At the top of a level gauge's hanging tube, a 3 mm aluminium shaft has to be kept on centre while it turns slowly, wet with diesel or petrol, from -30 to 60 °C. The tube has an 8.5 mm bore and 10.5 mm outside, and 1.5 mm above its end is a flat shoulder around a 9 mm hole, inside a 10.6 mm bore, which can hold the part down. It is slipped over the shaft's end by hand during assembly, side loads are slight, the shaft must turn with under 3 N mm to spare, and we need 20,000 a year.

With so little torque to spare, the bearing must run freely without oil, so I mould it in acetal with a 3.2 mm bore, 0.2 mm larger than the shaft. The body is 8.3 mm across and 5 mm long, with 1° of draft, and slips into the tube without a press that could close the bore.

A flange 10.4 mm across and 1.5 mm thick lies on the tube's end. It fills the gap under the shoulder and overlaps the 9 mm hole by 0.7 mm all round, so the neighbours clamp it and it needs no fastening. The lower end opens in a 5 mm funnel that finds the shaft as the bush is slid on. Funnel and bore come from a single core pin, and the mould parts under the flange, so it is a straight pull.

CAD program (CadQuery, mm):

```python
"""Shaft bush."""

import cadquery as cq

DRAFT = 1
BUSH_D, BUSH_L, BUSH_BORE, BUSH_FLANGE_D, BUSH_FLANGE_T = 8.3, 5, 3.2, 10.4, 1.5  # slips into the tube; the shoulder above the tube's end clamps its flange
FUNNEL_D = 5  # leads the shaft into the bush

flange = cq.Workplane("XY").circle(BUSH_FLANGE_D / 2).extrude(BUSH_FLANGE_T)

bush = (
    cq.Workplane("XY")
    .circle(BUSH_D / 2)
    .extrude(-BUSH_L, taper=DRAFT)
    .faces("<Z")
    .edges()
    .chamfer(0.3)
    .union(flange)
    .faces("<Z")
    .workplane()
    .cskHole(BUSH_BORE, FUNNEL_D, 90)
)

result = bush
```
